- Keeps the winding off the iron at each end of a rotor. One design serves both ends.
- Datum: the stack's end face, z = 0, z outward.
- Stack: 27.2 mm across, 12 slots, the first at 15°, teeth 1.8 mm wide, slot mouths 1.6 mm. On radius 5 it has 1.3 mm holes at 90 and 270° and, at one end, dimples 1 mm across and 0.25 high at 0 and 180°.
- Shaft: up to 7.5 mm across.
- Slot liners: PET, 0.2 mm thick, pushed in once both pieces are on. They line the slots of the stack and run on through the piece to its star's outer face.
- Rear end only: a commutator starts at z = 7.5. A notch 1.7 mm wide and 1.2 mm deep crosses its hub from 0 to 180°, within a 9.9 mm circle. It must be clocked to the slots.
- Wire 0.315 mm is wound tightly over the piece, its heads about 6 mm high.
- Magnets leave a 28 mm bore.
- 500 V test; about 100 °C.
- 40,000 a year.

Wire pulled over the sharp edge of the laminations would lose its enamel. A star 1.2 mm thick repeats the stack's slots and covers every tooth. It is 27 mm across, just inside the stack's edge. PA6-GF30 V0 stands the winding pull and the heat, doesn't feed a flame, and moulds with a straight pull.

A sleeve, 9.5 mm outside and 7.7 mm inside, insulates the shaft where the coil ends sweep past. It clears the 7.5 mm shaft. At 7.3 mm it stops just short of the commutator. Two dogs, 1.6 mm wide, stand 1.2 mm beyond it, reach 1 mm into the hub's notch and line the bars up with the slots.

Two pegs, 1.33 mm across and 1.8 mm long, press into the stack's holes and hold the star in line until it is wound. Small pockets clear the dimples, so the star lies flat at either end.

CAD program (FreeCAD, mm):

```python
"""End insulator. Pegged to the stack, with pockets for the last sheet's dimples and two dogs on its sleeve."""

import FreeCAD as App
import Part
from FreeCAD import Vector
from math import asin, cos, degrees, pi, radians, sin, tan

PRESS = 0.03
BORE_CHAMFER = 0.3
DRAFT_OUT = 1
AIR_GAP = 0.4
MAGNET_SEAT_D = 36
MAGNET_T = 4
ROTOR_D = MAGNET_SEAT_D - 2 * (MAGNET_T + AIR_GAP)
SLOTS, TOOTH_W, TOOTH_TIP, SLOT_MOUTH, SLOT_R = 12, 1.8, 1, 1.6, 0.9
YOKE_R, DIMPLE_D, DIMPLE_H, DIMPLE_ANGLES = 5, 1, 0.25, (0, 180)  # half-sheared dimples lock the sheets into a stack
DOWEL_D, DOWEL_L, DOWEL_ANGLES = 1.3, 1.8, (90, 270)  # the end insulators' pegs in the stack
STAR_D, STAR_T, SLEEVE_D, SLEEVE_BORE, SLEEVE_L = 27, 1.2, 9.5, 7.7, 7.3
DOG_W, DOG_L, DOG_PLAY = 1.6, 1.2, 0.1  # the sleeve's two dogs clock the commutator's bars to the slots
SLOT_ANGLES = [(k + 0.5) * 360 / SLOTS for k in range(SLOTS)]
SLOT_ROOT = (TOOTH_W / 2 + SLOT_R) / sin(pi / SLOTS)
Z = Vector(0, 0, 1)


def polar(r, angle):
    return Vector(r * cos(radians(angle)), r * sin(radians(angle)), 0)


def around(shape, angles):
    """Copies of the shape, turned about z."""
    return [shape.rotated(Vector(0, 0, 0), Z, a) for a in angles]


def lean(length, angle):
    """What a diameter gains or loses by draft over that length."""
    return 2 * length * tan(radians(angle))


def slot(height):
    """One rotor slot on +x between parallel teeth, with its mouth."""
    half, r = 180 / SLOTS, ROTOR_D / 2 - TOOTH_TIP
    foot = Vector(SLOT_ROOT, 0, 0) + polar(SLOT_R, 90 + half)
    top = polar(r, half - degrees(asin(TOOTH_W / 2 / r)))
    foot_low, top_low = Vector(foot.x, -foot.y, 0), Vector(top.x, -top.y, 0)
    wire = Part.Wire([
        Part.Arc(foot_low, Vector(SLOT_ROOT - SLOT_R, 0, 0), foot).toShape(),
        Part.makeLine(foot, top),
        Part.Arc(top, Vector(r, 0, 0), top_low).toShape(),
        Part.makeLine(top_low, foot_low),
    ])
    vee = Part.Face(wire).extrude(Vector(0, 0, height))
    corners = [e for e in vee.Edges if e.BoundBox.ZLength > height / 2 and e.CenterOfMass.x > SLOT_ROOT]
    vee = vee.makeFillet(0.3, corners)
    mouth = Part.makeBox(2 * TOOTH_TIP, SLOT_MOUTH, height,
                         Vector(ROTOR_D / 2 - 1.7 * TOOTH_TIP, -SLOT_MOUTH / 2, 0))
    return vee.fuse(mouth).removeSplitter()


def rotor(d, bore, height):
    # the disc's seam is turned into a slot
    disc = Part.makeCylinder(d / 2, height).rotated(Vector(0, 0, 0), Z, SLOT_ANGLES[0])
    return disc.cut(around(slot(height), SLOT_ANGLES)).cut(Part.makeCylinder(bore / 2, height))


end = SLEEVE_L + DOG_L
draft = lean(end - STAR_T, DRAFT_OUT / 2)
foot = Vector(0, 0, STAR_T)
sleeve = Part.makeCone(SLEEVE_D / 2, (SLEEVE_D - draft) / 2, end - STAR_T, foot)
sleeve = sleeve.cut(Part.makeCone(SLEEVE_BORE / 2, (SLEEVE_BORE + draft) / 2, end - STAR_T, foot))

beside_dogs = Part.makeBox(2 * SLEEVE_D, 2 * SLEEVE_D, DOG_L, Vector(-SLEEVE_D, -SLEEVE_D, SLEEVE_L))
beside_dogs = beside_dogs.cut(Part.makeBox(2 * SLEEVE_D, DOG_W, DOG_L, Vector(-SLEEVE_D, -DOG_W / 2, SLEEVE_L)))
sleeve = sleeve.cut(beside_dogs)

dimple = Part.makeCylinder(DIMPLE_D / 2 + DOG_PLAY, DIMPLE_H + DOG_PLAY, Vector(YOKE_R, 0, 0))
dowel = Part.makeCylinder((DOWEL_D + PRESS) / 2, DOWEL_L, Vector(YOKE_R, 0, -DOWEL_L))

insulator = rotor(STAR_D, SLEEVE_BORE, STAR_T).fuse(sleeve)
insulator = insulator.cut(around(dimple, DIMPLE_ANGLES))
insulator = insulator.fuse(around(dowel, DOWEL_ANGLES)).removeSplitter()
tips = [e for e in insulator.Edges if e.CenterOfMass.z < -DOWEL_L + 0.01]
insulator = insulator.makeChamfer(BORE_CHAMFER, tips)

result = insulator
Part.show(result)
```
